Please design the rear left quarter of a mobile robot's outer cover. Datum: base centre on the floor, x rearward, left −y. Deck top z 260, hem z 20.

The front quarter ends at x 0. Its tabs, with 2.3 mm holes, lie 4.5 mm under your surface at x 8, z 156 and 238. A door (x ±56, top z 146, corners R12) needs a hold at x 48, z 80. The frame's top plate, z 234, is tapped M4 at (50, −215) and (150, −150), and for a pendant hook on the deck at (216, −70) and (230, −25).

On the deck stand two antennas (SMA), (224, −38) and (221, −57), and a button (M12), (220, −12); a 50 mm square scanner rises through it at (0, −190). A 270 mm disc turns 1 mm above it at (60, 0), on a waist drive 127 mm across that comes up through the deck. A plug panel, its face at x 281, y −18 to 48, up to z 156, corners R2, must stay reachable from behind. The wheel fills radius 269 to 312 on the diagonal, 152 across. Quantity: 20 yearly.

Twenty shells a year don't pay for a mould, so this one is sintered from PA12, 3 mm thick, and painted. The wall bulges to 340 mm on the diagonal to pass the wheel and stays near 290 mm elsewhere at that height; above, it draws in to 243 mm at the deck.

Four 12 mm bosses hang from the deck and end on the top plate. The screws of skirt and hook clamp through them, so a tug on the pendant goes into the frame and not into 3 mm of nylon. At the front edge, two pads behind the wall land on the neighbour's tabs, 4.5 mm below the surface, and the screw heads sit 0.8 mm deep. A tab of its own holds the door.

The rear slot starts at y −20 and ends at z 160, 2 and 4 mm clear of the plug panel; it also lets warm air out. Its R10 corner, though, passes the panel's corner at only 0.8 mm: make it R5 before the part is sintered, and 2 mm remain all round. Antennas and button get plain holes of 6.6 and 12.4 mm. A 0.4 mm gap to the right-hand quarter lets either come off alone, once the pendant hook is unscrewed.

CAD program (FreeCAD, mm):

```python
"""Rear left skirt."""

import FreeCAD as App
import Part
from FreeCAD import Vector
import math

Y = Vector(0, 1, 0)
Z = Vector(0, 0, 1)


def polar(r, angle, z=0.0):
    return Vector(r * math.cos(math.radians(angle)), r * math.sin(math.radians(angle)), z)


def grid(us, vs):
    return [(u, v) for u in us for v in vs]


def both(value):
    return (-value, value)


WAIST_X = 60  # the waist stands behind the middle of the base
CLEAR = {3: 3.4, 4: 4.5, 5: 5.5, 6: 6.6, 8: 9}  # clearance holes, ISO 273 medium
PILOT_HOLE = 2.3  # for 2.9 mm tapping screws in plastic
WALL = 3  # printed covers
DECK_Z, HEM_Z = 260, 20
SKIRT_ROWS = [  # height, radius of the body, reach of the lobe on the diagonal
    (HEM_Z, 289, 330), (50, 291, 337), (85, 290, 340), (120, 287, 338), (155, 281, 329),
    (185, 274, 314), (210, 267, 295), (230, 259, 273), (246, 251, 249), (DECK_Z, 242, 222)]
LOBE_CENTRE, LOBE_BLEND = 190, 4
SEAM_GAP, DECK_HOLE_R = 0.4, 100
SEAM_SCREWS = [(8, 156), (8, 238)]  # x, z on both sides
DOOR_HALF, DOOR_TOP, DOOR_SCREWS = 56, 146, [(-48, 80), (48, 80)]
REAR_SLOT, REAR_SLOT_TOP = (-20, 50), 160
SKIRT_SCREWS = [(50, 215), (150, 150)]  # on each rear quarter
BOSS_D = 12
SCANNERS = grid([0], both(190))
SCANNER_W = 50
BUTTONS_AT, ANTENNAS_AT = [(220, -12), (221, 16)], [(224, -38), (221, -57)]
HOOK_SCREWS = [(216, -70), (230, -25), (229, 33)]
TOP_Z = 222
TOP_T = 12
TOP_FACE = TOP_Z + TOP_T


def at_z(z, points):
    return [Vector(x, y, z) for x, y in points]


def holes(points, d, depth):
    """Tools for holes down into a face that looks up."""
    return [Part.makeCylinder(d / 2, depth, point, Vector(0, 0, -1)) for point in points]


def pegs(points, d, height):
    return [Part.makeCylinder(d / 2, height, point) for point in points]


def block(xs, ys, zs):
    size = [max(span) - min(span) for span in (xs, ys, zs)]
    return Part.makeBox(*size, Vector(min(xs), min(ys), min(zs)))


def rounded(box, axis, radius):
    """The box with its edges along the axis rounded."""
    edges = [e for e in box.Edges if e.tangentAt(e.FirstParameter).cross(axis).Length < 1e-6]
    return box.makeFillet(radius, edges)


def skirt_radius(angle, body_r, lobe_reach):
    """The skirt's radius at an angle from the x axis: the body and the lobe, blended."""
    off = math.radians(angle % 90 - 45)
    lobe_r = lobe_reach - LOBE_CENTRE
    across = (LOBE_CENTRE * math.sin(off)) ** 2
    lobe = LOBE_CENTRE * math.cos(off) + math.sqrt(max(lobe_r**2 - across, 0))
    return body_r + LOBE_BLEND * math.log1p(math.exp((lobe - body_r) / LOBE_BLEND))


def skirt_body(inset=0.0):
    """One quarter (+x, +y) of the skirt and a little more; with an inset, the room inside it."""
    sections = []
    for k, (z, body_r, lobe_reach) in enumerate(SKIRT_ROWS):
        slope = 1 + 0.25 * k / len(SKIRT_ROWS)
        z += (k == len(SKIRT_ROWS) - 1) * (2 - inset) - (k == 0) * (2 + inset)
        rim = [polar(skirt_radius(a, body_r, lobe_reach) - inset * slope, a, z) for a in range(-15, 106, 3)]
        corner = Vector(-100 - inset, -100 - inset, z)
        curve = Part.BSplineCurve()
        curve.interpolate(Points=rim, Parameters=[float(i) for i in range(len(rim))])
        sections.append(Part.Wire([
            curve.toShape(),
            Part.LineSegment(rim[-1], corner).toShape(),
            Part.LineSegment(corner, rim[0]).toShape()]))
    return Part.makeLoft(sections, True, False, False, 8)


def skirt_spot(x, z, side):
    """The placement that touches the skirt's left (-1) or right (1) side at x and z."""
    (z0, r0, _), (z1, r1, _) = next(pair for pair in zip(SKIRT_ROWS, SKIRT_ROWS[1:]) if pair[0][0] <= z < pair[1][0])
    slope = (r1 - r0) / (z1 - z0)
    r = r0 + slope * (z - z0)
    y = side * math.sqrt(r * r - x * x)
    x_dir = Vector(side * y, -side * x, 0).normalize()
    z_dir = Vector(x / r, y / r, -slope).normalize()
    return App.Placement(Vector(x, y, z), App.Rotation(x_dir, z_dir.cross(x_dir), z_dir, "ZXY"))


SPOT_FACE, LAP = 0.8, 4.5  # depths below the skirt's face: under a screw's head, and where the lap's two layers meet


def skirt_quarter(sx, sy):
    """The shell of one quarter, with its part of the deck."""
    turn = {(1, 1): 0, (-1, 1): 90, (-1, -1): 180, (1, -1): 270}[sx, sy]
    shell = skirt_body().rotated(Vector(), Z, turn)
    shell = shell.common(block(
        (sx * SEAM_GAP / 2, sx * 400), (sy * SEAM_GAP / 2 * (sx > 0), sy * 400), (HEM_Z, DECK_Z)))
    room = skirt_body(WALL).rotated(Vector(), Z, turn)
    room = room.cut(block(both(400), both(400), (DECK_Z - WALL, DECK_Z + 5)))
    shell = shell.cut(room)
    shell = shell.cut(holes([Vector(WAIST_X, 0, DECK_Z)], 2 * DECK_HOLE_R, WALL))
    half = SCANNER_W / 2 + 1
    shell = shell.cut(block(
        both(half), (sy * (SCANNERS[1][1] - half), sy * (SCANNERS[1][1] + half)), (DECK_Z - WALL, DECK_Z)))
    if sy < 0:
        shell = shell.cut(door_opening(SEAM_GAP))
    return shell.removeSplitter()


def door_opening(grow=0.0):
    box = block(both(DOOR_HALF + grow), (-370, -220), (-20, DOOR_TOP + grow))
    return rounded(box, Y, 12 + grow)


def lap_tab(panel, spot, way):
    """A tab behind the neighbouring panel, rooted in this one on the side way; a tapping screw goes into it."""
    m = spot.toMatrix()
    tab = block((way * 8 - 16, way * 8 + 16), both(7), (-LAP - 8, -LAP))
    root = block((way * 18 - 6, way * 18 + 6), both(7), (-6.25, -1.75))
    pilot = Part.makeCylinder(PILOT_HOLE / 2, 40, Vector(0, 0, -20))
    panel = panel.fuse([tab.transformed(m), root.transformed(m)])
    return panel.cut(pilot.transformed(m)).removeSplitter()


def lap_pad(panel, spot):
    """The pad and the hole of a panel that lies on a lap tab."""
    m = spot.toMatrix()
    pad = Part.makeCylinder(6, LAP - 1.5, Vector(0, 0, -LAP))
    hole = Part.makeCylinder(CLEAR[3] / 2, 20, Vector(0, 0, -10))
    head = Part.makeCylinder(3.3, 4, Vector(0, 0, -SPOT_FACE))
    panel = panel.fuse(pad.transformed(m))
    return panel.cut(hole.transformed(m)).cut(head.transformed(m)).removeSplitter()


def deck_bosses(panel, points):
    panel = panel.fuse(pegs(at_z(TOP_FACE, points), BOSS_D, DECK_Z - TOP_FACE - 1))
    return panel.cut(holes(at_z(DECK_Z, points), CLEAR[4], DECK_Z - TOP_FACE)).removeSplitter()


side = -1

skirt = skirt_quarter(1, side)
skirt = deck_bosses(skirt, [(x, side * y) for x, y in SKIRT_SCREWS] + [p for p in HOOK_SCREWS if p[1] * side > 0])
for x, z in SEAM_SCREWS:
    skirt = lap_pad(skirt, skirt_spot(x, z, side))
skirt = skirt.cut(rounded(block((250, 330), REAR_SLOT, (-20, REAR_SLOT_TOP)), Vector(1, 0, 0), 10))
skirt = lap_tab(skirt, skirt_spot(*DOOR_SCREWS[1], side), 1)
skirt = skirt.cut(holes(at_z(DECK_Z, ANTENNAS_AT), 6.6, WALL))
skirt = skirt.cut(holes([Vector(*BUTTONS_AT[0], DECK_Z)], 12.4, WALL))

result = skirt.removeSplitter()
Part.show(result)
```
